Where the supply cable leaves the side of a small gripper, something has to join cable, sleeve and a metal insert into one unit that a fitter can tug at. Distances run outward from the housing's side, along the cable axis.

- Metal insert, already on the cable: flange 17 mm across from 0 to 2, with a flat 7.2 from the axis; then 13 across up to 10, with a groove 10 across from 4.5 to 7.5.
- Cable: 4.6 mm, polyurethane jacket.
- Bend sleeve: 9.2 mm across, polyurethane, starting at 15.
- Pull on the cable: 30 N. It must not turn on the insert.
- The housing's side is 30 mm wide, and its lid seam lies 11.3 above the axis. The part must not cross the seam.
- Indoors, 0 to 40 °C; 1,500 a year.

Jacket and sleeve are polyurethane, so I mould the boss over them in TPU, which bonds to both. One small mould replaces a gland, a nut and a seal.

It is a cone 19.5 mm long. The root is 22 mm across, which covers the 17 mm flange by about 2.5 mm and stays 0.3 mm below the lid seam. It narrows to 17.6 mm, a taper of over 6 degrees a side. Cable and sleeve run out of the mould, so it parts through their axis and opens across it; the round section, not the taper, frees the boss. The tip edge is rounded 0.5 mm.

Inside, the material fills the insert's groove against pull and its flat against turning. From 10 to 15 mm it grips the bare jacket: 30 N over π x 4.6 x 5 = 72 mm² is 0.4 MPa, to be proved by a pull test. The last 4.5 mm surround the sleeve with a 4.2 mm wall.

CAD program (CadQuery, mm):

```python
"""Cable boss. A cone along z, moulded over the insert, the cable and the end of the elbow."""

import cadquery as cq

LEAD_IN = 0.3  # chamfer at the spigot's end; the mouth of the cable's bore has twice that
BOSS_ROOT_D, BOSS_TIP_D, BOSS_L, BOSS_EDGE_R = 22, 17.6, 19.5, 0.5
ELBOW_D = 9.2
CABLE_D, ELBOW_START = 4.6, 15  # the boss bonds to the bare jacket between insert and elbow
INSERT_HOLE_D = 13  # the housing's hole for the spigot; it also passes the cable's JST GH plug, 12 across its corners
SPIGOT_D, SPIGOT_L, SPIGOT_FLAT, SPIGOT_NOTCH_W = INSERT_HOLE_D - 0.06, 6.5, 5.7, 3.4
INSERT_FLANGE_D, INSERT_FLANGE_T, INSERT_D, INSERT_L = 17, 2, 13, 10
INSERT_GROOVE_Z, INSERT_GROOVE_W, INSERT_GROOVE_D, INSERT_FLAT = 4.5, 3, 10, 7.2  # key the overmould


def make_boss_insert():
    """The flange seats on the body at z = 0. A set screw in the spigot's notch holds it and clocks the elbow."""
    spigot = cq.Workplane("XY").circle(SPIGOT_D / 2).extrude(-SPIGOT_L).faces("<Z").edges().chamfer(LEAD_IN)
    flange = cq.Workplane("XY").circle(INSERT_FLANGE_D / 2).extrude(INSERT_FLANGE_T)
    barrel = cq.Workplane("XY").circle(INSERT_D / 2).extrude(INSERT_L)
    groove = (
        cq.Workplane("XY", origin=(0, 0, INSERT_GROOVE_Z))
        .circle(INSERT_D)
        .circle(INSERT_GROOVE_D / 2)
        .extrude(INSERT_GROOVE_W)
    )
    notch = cq.Workplane("XY", origin=(SPIGOT_FLAT, 0, -SPIGOT_L / 2)).box(
        SPIGOT_D, SPIGOT_D, SPIGOT_NOTCH_W, centered=(False, True, True)
    )
    flat = cq.Workplane("XY", origin=(INSERT_FLAT, 0, 0)).box(
        INSERT_D, INSERT_D, INSERT_FLANGE_T, centered=(False, True, False)
    )
    return (
        spigot.union(flange)
        .union(barrel)
        .cut(groove)
        .cut(notch)
        .cut(flat)
        .faces("<Z")
        .workplane(origin=(0, 0, -SPIGOT_L))
        .cskHole(CABLE_D, CABLE_D + 4 * LEAD_IN, 90)
    )


boss = (
    cq.Workplane("XZ")
    .polyline([(0, 0), (BOSS_ROOT_D / 2, 0), (BOSS_TIP_D / 2, BOSS_L), (0, BOSS_L)])
    .close()
    .revolve(360, (0, 0, 0), (0, 1, 0))
    .faces(">Z")
    .edges()
    .fillet(BOSS_EDGE_R)
    .faces(">Z")
    .workplane(origin=(0, 0, BOSS_L))
    .cboreHole(CABLE_D, ELBOW_D, BOSS_L - ELBOW_START)
    .cut(make_boss_insert())
)

result = boss
```
